- Links a ball nut, two guide blocks and a load bracket on a lift.
- Datum: screw axis; z = 0 at the blocks' middle; base below.
- Blocks: faces at x 4.5, centred on y ±38, 34 mm wide, steel body 25.7 mm long; M4 threads, 6 mm deep, at y ±25 and ±51, z 0. Fixed plate behind at x -16.
- Nut: body 24 mm, 24 mm long; flange below it 8 mm thick, 40 mm along y, 28 mm along x, four M4 screws on a 32 mm circle, at (±8, ±13.9). It must align itself to the screw.
- Bracket: face x 24, y ±22.25; M4 at y ±17.4, z ±15; 4 mm dowels at y ±17.4, z 6.
- Stops at (15.5, ±44) below; 10 x 6 mm buffers at (15.5, ±30) on top.
- Chamber screws below, at (19.5, ±56), need key room.
- Load: 660 N downward at x 47.5.
- Height: at most 46 mm with buffers. 300 a year.

The load's overhang puts 660 x 0.0475 / 2 = 15.7 N m on each block. Over half a block's body that pulls 15.7/0.0128 = 1.2 kN on its two M4 screws, which they can hold.

I mill the carriage from 6061-T6, block seats and boss first, as the rest is measured from them. The boss is 41.9 mm wide in the 42 mm between the blocks and sets the carriage sideways. It ends 1 mm from the fixed plate.

The nut's bore is 24.4 mm, so the nut can shift 0.2 mm a side before it is tightened. Its flange lies in a pocket 12.5 mm deep: 8 for the flange, 4 for the screw heads, 0.5 spare. The load presses the pocket's roof onto the flange.

Block screws are sunk 4.4 mm, because the bracket overlaps two of them. Both lower front corners are cut away 13 mm high for the key. Buffers press into 9.6 mm seats and stand 2 mm proud of the 41 mm height.

CAD program (CadQuery, mm):

```python
"""Carriage. Here z = 0 is its underside; the blocks' middle, the brief's z = 0, lies at z = 20.5."""

import math
import cadquery as cq

M4_D, M4_PITCH, M4_CORE, M4_CLEAR, M4_SINK = 4, 0.7, 3.3, 4.5, 8  # sink: counterbore
DRILL_POINT = 140
CHIP_ROOM = 3  # pitches of core hole under a blind thread
MOUTH = 0.4  # chamfer of tapped and reamed holes
LEAD_IN = 0.5  # chamfer of bores and pilots
DOWEL_DRILL = 3.8
DOWEL_PRESS = 3.98
DOWEL_REAM_DEPTH, DOWEL_DRILL_DEPTH = 8, 9.5
RAIL_X, RAIL_Y = -19.5, 38  # seat, and centre to each side
BLOCK_H = 24
BLOCK_W = 34
BLOCK_HOLES = 26
STOP_X = 15.5
NUT_D = 24
NUT_PCD, NUT_ANGLES, NUT_THREAD = 32, (60, 120, 240, 300), 10
CARRIAGE_X0 = RAIL_X + BLOCK_H
CARRIAGE_X1, CARRIAGE_W, CARRIAGE_H, CARRIAGE_CHAMFER = 24, 114, 41, 1.5
BOSS_X, BOSS_PLAY, BOSS_CHAMFER = -15, 0.1, 1
BOSS_W = 2 * RAIL_Y - BLOCK_W - BOSS_PLAY
NUT_POCKET_X1, NUT_POCKET_W, NUT_POCKET_DEPTH, NUT_POCKET_R = 15, 43, 12.5, 6
NUT_FLOAT = 0.2  # a side: the nut is set to the screw, whatever the blocks' height
NUT_SEAT_D = NUT_D + 2 * NUT_FLOAT
CORNER_X, CORNER_Y, CORNER_H, CORNER_R = 12, 47, 13, 5.5  # room over two of the mounting screws
BLOCK_SINK = 4.4
BUFFER_Y = 30
BUFFER_L = 6
BUFFER_SEAT_D = 9.6
BUFFER_OUT = 2  # ends the stroke while the blocks' seals are still on the rails
BRACKET_HOLE_Y = 17.4
BRACKET_PITCH = 30
BRACKET_THREAD = 10
BRACKET_DOWEL_Z = 26.5
SIDES = (-1, 1)
BUFFERS = [(STOP_X, side * BUFFER_Y) for side in SIDES]
BLOCK_SCREWS = [(side * RAIL_Y + hole * BLOCK_HOLES / 2, CARRIAGE_H / 2) for side in SIDES for hole in SIDES]  # y, z
BRACKET_SCREWS = [(side * BRACKET_HOLE_Y, (CARRIAGE_H + end * BRACKET_PITCH) / 2) for side in SIDES for end in SIDES]  # y, z
BRACKET_DOWELS = [(side * BRACKET_HOLE_Y, BRACKET_DOWEL_Z) for side in SIDES]  # y, z


def on_circle(pcd, angles):
    return [(pcd / 2 * math.cos(math.radians(a)), pcd / 2 * math.sin(math.radians(a))) for a in angles]


NUT_SCREWS = on_circle(NUT_PCD, NUT_ANGLES)
TOP = cq.Plane(origin=(0, 0, CARRIAGE_H), xDir=(1, 0, 0), normal=(0, 0, 1))
NUT_FACE = cq.Plane(origin=(0, 0, NUT_POCKET_DEPTH), xDir=(1, 0, 0), normal=(0, 0, -1))
FRONT = cq.Plane(origin=(CARRIAGE_X1, 0, 0), xDir=(0, 1, 0), normal=(1, 0, 0))


def turned(*outline):
    """A cutter under the origin, from its (radius, z) outline."""
    return cq.Workplane("XZ").polyline([(0, 0), *outline]).close().revolve(360, (0, 0), (0, 1))


def bore(d, depth, lead_in):
    """A flat-bottomed hole."""
    return turned((d / 2 + lead_in, 0), (d / 2, -lead_in), (d / 2, -depth), (0, -depth))


def drilled(d, depth, drill, drill_depth):
    """A drilled hole, opened to d down to depth."""
    point = drill / 2 / math.tan(math.radians(DRILL_POINT / 2))
    return turned(
        (d / 2 + MOUTH, 0),
        (d / 2, -MOUTH),
        (d / 2, -depth),
        (drill / 2, -depth),
        (drill / 2, -drill_depth),
        (0, -drill_depth - point),
    )


def tapped(depth):
    """An M4 thread."""
    return drilled(M4_D, depth, M4_CORE, depth + CHIP_ROOM * M4_PITCH)


def dowel_hole(d):
    return drilled(d, DOWEL_REAM_DEPTH, DOWEL_DRILL, DOWEL_DRILL_DEPTH)


def placed(cutter, plane, points):
    """The cutter at each of these points of a face."""
    return cq.Workplane(plane).pushPoints(points).eachpoint(lambda loc: cutter.val().moved(loc), True)


# the boss locates between the blocks
boss = (
    cq.Workplane("XY")
    .box(CARRIAGE_X0 - BOSS_X, BOSS_W, CARRIAGE_H, centered=(False, True, False))
    .edges("|Z and <X")
    .chamfer(BOSS_CHAMFER)
    .translate((BOSS_X, 0, 0))
)
carriage = (
    cq.Workplane("XY")
    .box(CARRIAGE_X1 - CARRIAGE_X0, CARRIAGE_W, CARRIAGE_H, centered=(False, True, False))
    .faces(">X")
    .edges()
    .chamfer(CARRIAGE_CHAMFER)
    .translate((CARRIAGE_X0, 0, 0))
    .union(boss)
)

# pocket for the nut's flange
pocket = (
    cq.Workplane("XY")
    .box(NUT_POCKET_X1 - BOSS_X + NUT_POCKET_R, NUT_POCKET_W, NUT_POCKET_DEPTH, centered=(False, True, False))
    .edges("|Z")
    .fillet(NUT_POCKET_R)
    .translate((BOSS_X - NUT_POCKET_R, 0, 0))
)
corner = (
    cq.Workplane("XY")
    .box(CARRIAGE_X1 + CORNER_R - CORNER_X, CARRIAGE_W / 2 + CORNER_R - CORNER_Y, CORNER_H, centered=False)
    .edges("|Z")
    .fillet(CORNER_R)
    .translate((CORNER_X, CORNER_Y, 0))
)
carriage = carriage.cut(pocket).cut(corner).cut(corner.mirror("XZ"))

carriage = (
    carriage
    .cut(placed(bore(NUT_SEAT_D, CARRIAGE_H, LEAD_IN), NUT_FACE, [(0, 0)]))  # clears the ball nut's 24 mm body
    .cut(placed(tapped(NUT_THREAD), NUT_FACE, NUT_SCREWS))
    .copyWorkplane(cq.Workplane(FRONT))
    .pushPoints(BLOCK_SCREWS)
    .cboreHole(M4_CLEAR, M4_SINK, BLOCK_SINK)
    .cut(placed(tapped(BRACKET_THREAD), FRONT, BRACKET_SCREWS))
    .cut(placed(dowel_hole(DOWEL_PRESS), FRONT, BRACKET_DOWELS))
    .cut(placed(bore(BUFFER_SEAT_D, BUFFER_L - BUFFER_OUT, LEAD_IN), TOP, BUFFERS))
)

result = carriage
```
